- A crane with a spreader frame lifts a 910 kg robot by its four corners. This is the lifting point at one corner.
- The pull is vertical. Assume that two corners carry everything: 4.5 kN here.
- It joins the outer face of a steel deck rail, 80 mm high with a 4 mm wall and outside corners rounded to 8 mm.
- The hook is up to 40 mm wide along the rail and needs 55 mm of free height above the rail's top.
- Nothing may reach below the rail's lower edge, where a removable cover begins.
- Outdoor use, with knocks from rubble.
- 40 a year are needed.

I bend a U from 14 mm round S355 bar. Round bar has no edges to cut a sling, and one bend makes the whole part.

The bend's centreline radius is 30 mm, which leaves 46 mm between the legs for the 40 mm hook. The loop is 150 mm tall. Set 10 mm above the rail's lower edge, its legs touch the rail's flat face along 62 mm for welding, up to where the upper corner rounds away, and 66 mm stay free under the bow.

Two legs share the pull: 4,500 N / (2 × 154 mm²) = 15 MPa. The bow works harder, and hardest under a narrow hook. Taken as a beam between the legs, with the load at its middle, it bends with 2,250 N × 30 mm = 67.5 N m, or 251 MPa. That is 71% of the steel's yield strength of 355 MPa. The legs also hold the bow's ends, which this sum leaves out, so the true stress is lower and a reserve is left for knocks. The long welds spread the force into the rail's thin wall. Paint goes on after welding.

CAD program (CadQuery, mm):

```python
"""Lifting loop.

z = 0 is its foot, 10 mm above the rail's lower edge; x = 0 is the bar's middle, 7 mm off the rail's face; y runs along the rail.
LOOP_Z gives the heights of foot and top above the ground.
"""

import cadquery as cq

LOOP_D = 14
LOOP_R = 30
LOOP_Z = (665, 815)
LOOP_LEG = LOOP_Z[1] - LOOP_Z[0] - LOOP_R - LOOP_D / 2

path = (
    cq.Workplane("YZ")
    .moveTo(-LOOP_R, 0)
    .lineTo(-LOOP_R, LOOP_LEG)
    .threePointArc((0, LOOP_LEG + LOOP_R), (LOOP_R, LOOP_LEG))
    .lineTo(LOOP_R, 0)
)

loop = (
    cq.Workplane("XY")
    .center(0, -LOOP_R)
    .circle(LOOP_D / 2)
    .sweep(path)
)

result = loop
```
